- Joins the fixed end of a metal bellows to the tube that surrounds it, tight to 1e-9 mbar for the valve's life.
- Datum: the tube's end plane, heights toward the bellows.
- Tube: stainless steel, 33.5 outside, 31.5 inside, starting at 0.
- Bellows: stainless diaphragms 0.1 thick, 28 outside, 17 inside, the first one at 2.25. They flex over a 53 mm stroke.
- A 15.95 mm stem slides through the middle and must not touch.
- The housing's floor lies at −2.25, in a 34.1 mm bore.
- The stem's guide sleeve, 18 outside, stands up from that floor to 0.25, inside the ring, and must not touch it.
- Air at 1 bar inside the bellows, vacuum between bellows and tube.
- Baked at 120 °C.
- Quantity: 800 a year.

Both joints are welds, so the ring is 316L, turned from bar, and its shape follows what each weld needs.

A 0.1 mm diaphragm cannot be fused to a thick edge without burning through. A groove behind the top face, down to 26 mm diameter, therefore leaves a lip 0.25 mm thick at the 28 mm edge. The face inside it is dished 0.3 mm deep to 24.5 mm, which keeps the flexing diaphragm off the metal.

At the other end a 33.5 mm rim matches the tube's outside for a butt weld through its 1 mm wall. A step 0.5 mm high and 31.46 mm across enters the tube and centres it with 0.04 mm of play.

The rim is 1.25 mm thick and so stays 1 mm off the housing's floor. The 20 mm bore clears the guide sleeve by 1 mm all round, and the stem by 2 mm.

The model, in build123d:

```python
"""Bellows end ring. z counts from its underside, toward the bellows; the tube's end plane is at z = 1.25."""

from build123d import *

BELLOWS_OD = 28
WELD_LIP_T, WELD_LIP_ROOT, DISH_D, DISH_DEPTH = 0.25, 26, 24.5, 0.3  # the end diaphragms are edge-welded to thin lips
END_RING_H, END_RING_RIM, END_RING_STEP, END_RING_BORE = 3.5, 1.25, 0.5, 20
CUP_ID = 31.5
CUP_TUBE = 33.5


def turned(profile, grooves=()):
    """A round piece from its (diameter, z) corners, less outside grooves (root, start, width)."""
    with BuildPart() as piece:
        with BuildSketch(Plane.XZ):
            with BuildLine():
                Polyline([(d / 2, z) for d, z in profile], close=True)
            make_face()
            for root, start, width in grooves:
                with Locations((root / 2, start)):
                    Rectangle(root, width, align=Align.MIN, mode=Mode.SUBTRACT)
        revolve(axis=Axis.Z)
    return piece.part


END_RING = [(BELLOWS_OD, END_RING_H), (BELLOWS_OD, END_RING_RIM + END_RING_STEP), (CUP_ID - 0.04, END_RING_RIM + END_RING_STEP),
            (CUP_ID - 0.04, END_RING_RIM), (CUP_TUBE, END_RING_RIM), (CUP_TUBE, 0)]
LIP_RELIEF = (WELD_LIP_ROOT, END_RING_RIM + END_RING_STEP, END_RING_H - WELD_LIP_T - END_RING_RIM - END_RING_STEP)

floor = END_RING_H - DISH_DEPTH

result = turned([(END_RING_BORE, floor), (DISH_D, floor), (DISH_D, END_RING_H), *END_RING, (END_RING_BORE, 0)], [LIP_RELIEF])
```
